Two inductive switches must tell our lift controls when the carriage of a reel carrier is at either end of its travel, and a draw-wire encoder reads its height. Design the piece on the carriage that all of them act on. One design serves both sides, 50 pieces a year.

It sits on the carriage's upper bar, 50 mm deep. From the bar's rear face, on the piece's own centre line, there are two M6 threads 25 ahead, 10 to each side. The switches, 26 wide and with 15 mm of range, are centred 63 behind that face. At the top of travel one ends 11 above the bar's top; at the bottom the other ends 6 below it. The wire pulls lightly upward, 110 behind.

The mast runs past 25 to one side, and the switches stand 30 out from it. A wall stands 155 behind, and a fork touches the bar's front face.

An inductive switch sees steel best, so this is a flat S355 plate, laser-cut and painted.

The gaps set its thickness. Lying on the bar, its underside stays 6 mm from the lower switch. At 5 mm thick its top stays 6 mm from the upper one, so both switches work at the same distance, well inside their 15 mm, and neither is struck.

The plate is 168 × 36 mm. It runs from 48 mm ahead of the bar's rear face, 2 mm short of the fork, to 120 behind, which covers the switch's width and leaves 10 mm of plate beyond the wire. That end is 35 mm from the wall. At 18 mm to each side it clears the mast by 7 and lies over the outer 23 of the switch's 30 mm.

Two 6.6 mm holes take the M6 screws, and two screws keep it from turning. The 5 mm hole for the wire is in every piece, so the two sides stay the same.

The model, in CadQuery:

```python
"""Switch flag. x runs forward and is zero 15 ahead of the bar's rear face; z = 0 is the bar's top."""

import cadquery as cq

SIDES = (-1, 1)  # right, left
BAR_X0 = -15
BAR_X1 = 35
FLAG_T = 5
FLAG_SCREW = 10
WIRE_X = -125
CLEAR = {3: 3.4, 4: 4.5, 5: 5.5, 6: 6.6, 8: 9, 10: 11, 12: 13.5, 16: 17.5}


def rect(x0, x1, y0, y1, t, r):
    return (
        cq.Workplane("XY")
        .center((x0 + x1) / 2, (y0 + y1) / 2)
        .rect(abs(x1 - x0), abs(y1 - y0))
        .extrude(t)
        .edges("|Z")
        .fillet(r)
    )


def holes(d, at):
    return cq.Workplane("XY").pushPoints(at).circle(d / 2).extrude(FLAG_T)


flag = (
    rect(WIRE_X - 10, BAR_X1 - 2, -18, 18, FLAG_T, 4)
    .cut(holes(CLEAR[6], [((BAR_X0 + BAR_X1) / 2, s * FLAG_SCREW) for s in SIDES]))
    .cut(holes(5, [(WIRE_X, 0)]))
)

result = flag
```
